This is the rear cover of a robot's 23.8-inch screen, seen by everyone who passes behind; 200 a year. From the centre of the screen's face, y upward, it meets a bezel of 360 x 686 mm with 45 mm corners, 6 mm behind the face. M3 supports end 42 mm behind the face at (±130, ±298), (±55, −130) and (±55, 100). The screws at the last four also clamp two rails, 2.5 mm thick, against the cover's back; these hold the top of the front shell of the robot's column. The screen's own frame is carried by four 8.7 mm posts at (±50, 40) and (±50, −60) that must pass through to a mast plate 46 mm behind the face, and three cables with their plugs pass just above them. Two speakers, 40 x 104 mm, sit at (±126, −170) with screws 46 mm above and below. A 6 mm sensor looks out of the lower edge, 17 mm behind the face. The electronics give off some 20 W, indoors, at IP20.

A shallow tray of this size, at 200 a year, is a forming job: ABS sheet, 3 mm wall, then routed and drilled. Its inner face rests on the supports 42 mm back, so the outside lies at 45 mm. Walls with 6 degrees of draft and a 26 mm radius round the back let it leave the tool and keep the sheet from thinning at the edge.

The cover must not carry the screen. The posts pass through 11 mm holes with more than 1 mm of air all round, so the load goes straight to the mast. A 56 x 100 mm window centred at y = 110 lets the plugs through.

Warm air leaves by two groups of seven slots near the top, at y = 292. Each speaker has four slots, 64 mm long. All are 4 mm wide, too narrow for a finger.

The corner and speaker screws sit on 8 mm spot faces, 0.8 mm deep, because formed sheet isn't flat enough for their heads. The other four need none, as their heads bear on the column's rails.

The part in CadQuery (millimetres):

```python
"""Head back."""

import math
import cadquery as cq


def pair(x, y):
    return [(x, y), (-x, y)]


def grid(x, y, wide, long):
    return [(x + i * wide / 2, y + j * long / 2) for j in (-1, 1) for i in (1, -1)]


CLEARANCE = {2.2: 2.6, 3: 3.4, 4: 4.5, 5: 5.5, 6: 6.6, 8: 9}
WALL = 3
SPOT_FACE, SPOT_FACE_D = 0.8, {3: 8, 4: 10}  # flat seats for screw heads on formed shells
RANGER_HOLE = 6
RANGER_SNOUT = 10
HEAD_W = 360
HEAD_L = 686
HEAD_R = 45
HEAD_DEEP = 45
HEAD_DRAFT = 6
HEAD_EDGE = 26
BEZEL_RIM = 6
MOUNT_Y = -10
MOUNT_PITCH = 100
MOUNT_SCREWS = grid(0, MOUNT_Y, MOUNT_PITCH, MOUNT_PITCH)
BACK_CORNER_SCREWS, BACK_INNER_SCREWS = grid(0, 0, 260, 596), pair(55, -130) + pair(55, 100)
FLOOR_RANGER_Y, FLOOR_RANGER_Z = -331.5, -17  # it looks down through the head's lower edge at the floor ahead
HEAD_WINDOW, MOUNT_HOLE = (0, 110, 56, 100, 10), 11
SPEAKERS, SPEAKER_PITCH = pair(126, -170), 92
SPEAKER_SCREWS = [(x, y + dy) for x, y in SPEAKERS for dy in (-SPEAKER_PITCH / 2, SPEAKER_PITCH / 2)]
GRILLE_W, GRILLE_PITCH = 4, 8
GRILLES = [(SPEAKERS, 4, 64), (pair(88, 292), 7, 32)]  # places, slots, length: the speakers' and the vents that let the warm air out
GRILLE_SLOTS = [(x + GRILLE_PITCH * (k - (slots - 1) / 2), y, long) for places, slots, long in GRILLES for x, y in places for k in range(slots)]


def rounded_rect(wide, long, radius):
    return cq.Sketch().rect(wide, long).vertices().fillet(radius)


def head_body(inset=0, past=0):
    """The back shell from its rim, or from past in front of it."""
    grown = past * math.tan(math.radians(HEAD_DRAFT)) - inset
    return (
        cq.Workplane("XY", origin=(0, 0, past - BEZEL_RIM))
        .placeSketch(rounded_rect(HEAD_W + 2 * grown, HEAD_L + 2 * grown, HEAD_R + grown))
        .extrude(BEZEL_RIM + inset - past - HEAD_DEEP, taper=HEAD_DRAFT)
        .faces("<Z")
        .edges()
        .fillet(HEAD_EDGE - inset)
    )


FLOOR_RANGER = cq.Plane((0, FLOOR_RANGER_Y, FLOOR_RANGER_Z), (1, 0, 0), (0, -1, 0))

window = (
    cq.Workplane("XY", origin=(*HEAD_WINDOW[:2], -HEAD_DEEP))
    .placeSketch(rounded_rect(*HEAD_WINDOW[2:]))
    .extrude(WALL + 1, both=True)
)

holes = (
    cq.Workplane("XY", origin=(0, 0, -HEAD_DEEP))
    .pushPoints(MOUNT_SCREWS)
    .circle(MOUNT_HOLE / 2)
    .pushPoints(BACK_CORNER_SCREWS + BACK_INNER_SCREWS + SPEAKER_SCREWS)
    .circle(CLEARANCE[3] / 2)
    .extrude(WALL + 1, both=True)
)

grilles = cq.Workplane("XY", origin=(0, 0, -HEAD_DEEP))
for x, y, long in GRILLE_SLOTS:
    grilles = grilles.moveTo(x, y).slot2D(long, GRILLE_W, 90)
grilles = grilles.extrude(WALL + 1, both=True)

spot_faces = (
    cq.Workplane("XY", origin=(0, 0, -HEAD_DEEP))
    .pushPoints(BACK_CORNER_SCREWS + SPEAKER_SCREWS)
    .circle(SPOT_FACE_D[3] / 2)
    .extrude(SPOT_FACE, both=True)
)

ranger_hole = cq.Workplane(FLOOR_RANGER).circle(RANGER_HOLE / 2).extrude(2 * RANGER_SNOUT)

result = (
    head_body()
    .cut(head_body(WALL, 1))
    .cut(window)
    .cut(holes)
    .cut(grilles)
    .cut(spot_faces)
    .cut(ranger_hole)
)
```
